Between the shoulder and the elbow of a robot's arm, this link joins two actuators whose axes are parallel and 410 mm apart, both entering from the same side. Measured into the link from each joint's middle plane, the actuator's case is 74.5 mm across, has a 78 mm rim to stop on at 1.5 mm and six M3 threads round it at 5.5 mm, the first square to the link's length, and needs 36 mm of depth with its plugs; a cover band sits on an 81.5 mm diameter out to 10 mm. Lifting at full stretch bends the link by 41 N m at the shoulder and 20 N m at the elbow, with 60 N m at peak, and its sag shows at a grasp 561 mm beyond the elbow. A flat cable must run inside; the arm works in rain, and 20 are made a year.

Stiffness decides here, not strength, and the cable needs a hollow link. A closed shell gives both. I cast it in A356, in sand round a core: 20 a year suit a simple pattern, and the metal flows into a shape that follows the two round cases.

The wall is 3.3 mm. At the waist the shell is 52 mm wide in the direction of the load and 33 mm deep. With 30 N m there, the stress is about 7 MPa, and the bend over 410 mm lowers the grasp by some 1.3 mm.

Each end swells to a round head, closed at the back, deep enough for the actuator and its plugs. Its mouth is a collar, bored to 74.55 mm after casting, so that it slides over the case with little play and stops on the rim. Six countersunk holes take radial M3 screws, whose heads lie under the cover band.

The band doesn't keep the rain out: water that gets under it could creep through the 0.05 mm of play and the screw holes to the actuator's plugs. So a bead of soft, non-setting sealant goes round the inner end of each bore, 8 to 10 mm from the joint's middle plane, before the case slides in. The screw holes reach only to 7.2 mm, so the bead lies behind them and stops the water from both. Whoever takes a case out wipes the bore and lays a fresh bead.

CAD program (CadQuery, mm):

```python
"""Upper arm."""

import math
import cadquery as cq

UPPER_L = 410
LINK_WALL = 3.3
SEAT_PLAY = 0.05  # closed at assembly by a bead of soft sealant round the bore's inner end, behind the screws
SEAT_STOP = 1.5
BAND = 10
UPPER_END = [
    (10, 41.5, 10, -41.5, 41.5, 2), (11.2, 41.5, 18, -40.5, 41, 2), (12.3, 41.7, 29, -35.5, 40, 2.2), (13.5, 42.3, 38, -25, 39, 2.4),
    (14.5, 43.5, 43, -3, 37.5, 2.5), (15, 46, 45, 25, 34, 2.4), (14.5, 55, 45, 50, 31, 2.3), (13, 80, 45, 80, 28, 2.2), (8, 140, 41, 140, 27, 2.2)]
UPPER_ROWS = [*UPPER_END, (6, UPPER_L / 2, 39, UPPER_L / 2, 26, 2.2), *[(a, UPPER_L - b, c, UPPER_L - d, w, n) for a, b, c, d, w, n in UPPER_END[::-1]]]
LARGE_D, LARGE_COLLAR, LARGE_RADIAL = 74.5, 81.5, 6
RADIAL_Z = 5.5
SCREW_D, CLEARANCE_D = 3, 3.4
SUNK_HEAD, SINK = 2.24, 0.2  # ISO 10642 heads, seated so far under the face


def even(rows, count):
    """Rows at even steps, on curves that pass through the given ones and never overshoot them."""
    steps = [max(math.dist(a[:2], b[:2]), math.dist(a[2:4], b[2:4])) ** 0.7 for a, b in zip(rows, rows[1:])]
    rates = [[(v - u) / h for u, v in zip(a, b)] for a, b, h in zip(rows, rows[1:], steps)]
    slopes = [rates[0], *([2 * p * q / (p + q) if p * q > 0 else 0 for p, q in zip(a, b)] for a, b in zip(rates, rates[1:])), rates[-1]]
    out, run = [], [sum(steps[:k]) for k in range(len(steps) + 1)]
    for s in (i * run[-1] / (count - 1) for i in range(count)):
        k = min(sum(start <= s for start in run), len(steps)) - 1
        t, h = (s - run[k]) / steps[k], steps[k]
        out.append([(1 + 2 * t) * (1 - t) ** 2 * a + t * (1 - t) ** 2 * h * p + t * t * (3 - 2 * t) * b + t * t * (t - 1) * h * q
                    for a, b, p, q in zip(rows[k], rows[k + 1], slopes[k], slopes[k + 1])])
    return out


def oval(row):
    """24 points round a section, which reaches half to each side along x. Fullness 2 is an ellipse."""
    a, b, (half, fullness) = cq.Vector(0, *row[:2]), cq.Vector(0, *row[2:4]), row[4:]
    turns = [(math.cos(step * math.pi / 12), math.sin(step * math.pi / 12)) for step in range(24)]
    return [(a + b) * 0.5 + ((a - b) * (0.5 * c) + cq.Vector(half * s, 0, 0)) * (abs(c) ** fullness + abs(s) ** fullness) ** (-1 / fullness)
            for c, s in turns]


def way(points, i):
    return (points[(i + 1) % 24] - points[i - 1]) * 0.5


def sections(rows, wall=0):
    """The sections of a link's skin, or of the room that a wall leaves inside it."""
    ovals, wires = [oval(row) for row in even(rows, round(2.3 * len(rows)))], []
    for k, points in enumerate(ovals):
        before, after = ovals[max(k - 1, 0)], ovals[min(k + 1, len(ovals) - 1)]
        inward = [way(points, 0).cross(way(points, 6)).cross(way(points, i)).normalized() for i in range(24)]
        lean = [abs(way(points, i).cross(after[i] - before[i]).normalized().dot(inward[i])) for i in range(24)]
        points = [point + n * (wall / max(share, 0.35)) for point, n, share in zip(points, inward, lean)]
        wires.append(cq.Wire.assembleEdges([
            cq.Edge.makeSpline(
                [points[i % 24] for i in range(q, q + 7)],
                tangents=[way(points, q), way(points, (q + 6) % 24)],
                parameters=list(range(7)),
                scale=False,
            )
            for q in range(0, 24, 6)
        ]))
    return wires


def collar():
    """The ring that an actuator sits in, round the y axis, with its radial screw holes."""
    r, bore = LARGE_COLLAR / 2, (LARGE_D + SEAT_PLAY) / 2
    ring = (
        cq.Workplane("XY")
        .polyline([(bore, SEAT_STOP + 0.3), (bore + 0.3, SEAT_STOP), (r, SEAT_STOP), (r, BAND), (bore, BAND)])
        .close()
        .revolve(360, (0, 0, 0), (0, 1, 0))
    )
    hole_r, sink_r = CLEARANCE_D / 2, SUNK_HEAD * SCREW_D / 2 + SINK
    depth = (LARGE_COLLAR - LARGE_D) / 2 + 0.5
    screw = (
        cq.Workplane("XY", origin=(r, RADIAL_Z, 0))
        .polyline([(0.1, 0), (0.1, sink_r + 0.1), (hole_r - sink_r, hole_r), (-depth, hole_r), (-depth, 0)])
        .close()
        .revolve(360, (0, 0, 0), (1, 0, 0))
    )
    for k in range(LARGE_RADIAL):
        ring = ring.cut(screw.rotate((0, 0, 0), (0, 1, 0), 360 * k / LARGE_RADIAL))
    return ring


skin = cq.Workplane(obj=cq.Solid.makeLoft(sections(UPPER_ROWS)))
room = cq.Workplane(obj=cq.Solid.makeLoft(sections(UPPER_ROWS, LINK_WALL)))
seat = collar()

result = skin.cut(room).union(seat).union(seat.translate((0, 0, UPPER_L)))
```
